A carriage in a pick-and-place module runs on a horizontal guide shaft, 10 mm in diameter, whose axis lies 61 mm ahead of a vertical back plate. This part carries the shaft from below, between its ends; two are used, 200 mm apart, so we need 300 a year. The shaft has an M4 thread facing down at the middle of each support, and the back plate has two 5.5 mm holes 36 mm apart, 11 mm below the shaft's axis. Rollers press the shaft down with up to 110 N. They need the space above it, the carriage passes 70 mm ahead of the back plate, and a slide passes with its top 18.35 mm below the shaft's axis. The shaft's height must be adjustable by about 0.2 mm at assembly, in a dry hall.

The room below the shaft settles the thickness. The shaft's underside is 5 mm below its axis and the slide passes at 18.35 mm, so a 12 mm block leaves 1.35 mm. It also leaves 3.5 mm of wall on each side of an M5 thread in the rear edge.

I mill a plain block, 56 × 68 × 12 mm, from aluminium flat bar. The load of 110 N at 61 mm gives 6.7 N m at the back plate. That is 5 MPa in the block and about 0.015 mm of sag. The 56 mm width takes both rear threads and leaves only 144 mm of shaft free between the two supports.

The M4 screw comes from below through a counterbore 6 mm deep, so its head stays clear of the slide. The M5 screws have 0.25 mm of play each way in the back plate's holes, which gives the height adjustment. The front end stops 2 mm short of the carriage.

CAD program (build123d, mm):

```python
"""Shaft support. y = 0 is the back plate's front face, and the front lies toward -y.
z = 0 is the block's underside, 17 mm below the shaft's axis."""

from build123d import *

PITCH = {3: 0.5, 4: 0.7, 5: 0.8, 6: 1, 8: 1.25}
CLEAR = {3: 3.4, 4: 4.5, 5: 5.5, 6: 6.6, 8: 9}
COUNTERBORE = {4: 8, 5: 10, 6: 11, 8: 15}
RUN_OUT = 1.5  # pitches of core hole under a blind thread
SHAFT_Y = -61
SUPPORT_W = 56
SUPPORT_T = 12
REACH = 68
SUPPORT_SCREWS_AT, SUPPORT_TAP, SUPPORT_SINK = (-18, 18), 12, 6
DOWN = (Align.CENTER, Align.CENTER, Align.MAX)


def on_bottom(z, points):
    return [Location((x, y, z), (180, 0, 0)) for x, y in points]


def on_side(normal, points):
    return [Plane(p, z_dir=normal).location for p in points]


def bore(places, d, depth):
    with Locations(*places):
        Cylinder(d / 2, depth, align=DOWN, mode=Mode.SUBTRACT)


def blind_thread(places, size, depth):
    bore(places, size, depth)
    bore(places, size - PITCH[size], depth + RUN_OUT * PITCH[size])


def counterbored(places, size, sink, through):
    bore(places, CLEAR[size], through)
    bore(places, COUNTERBORE[size], sink)


with BuildPart() as part:
    Box(SUPPORT_W, REACH, SUPPORT_T, align=(Align.CENTER, Align.MAX, Align.MIN))
    counterbored(on_bottom(0, [(0, SHAFT_Y)]), 4, SUPPORT_SINK, SUPPORT_T)
    blind_thread(on_side((0, 1, 0), [(x, 0, SUPPORT_T / 2) for x in SUPPORT_SCREWS_AT]), 5, SUPPORT_TAP)

result = part.part
```
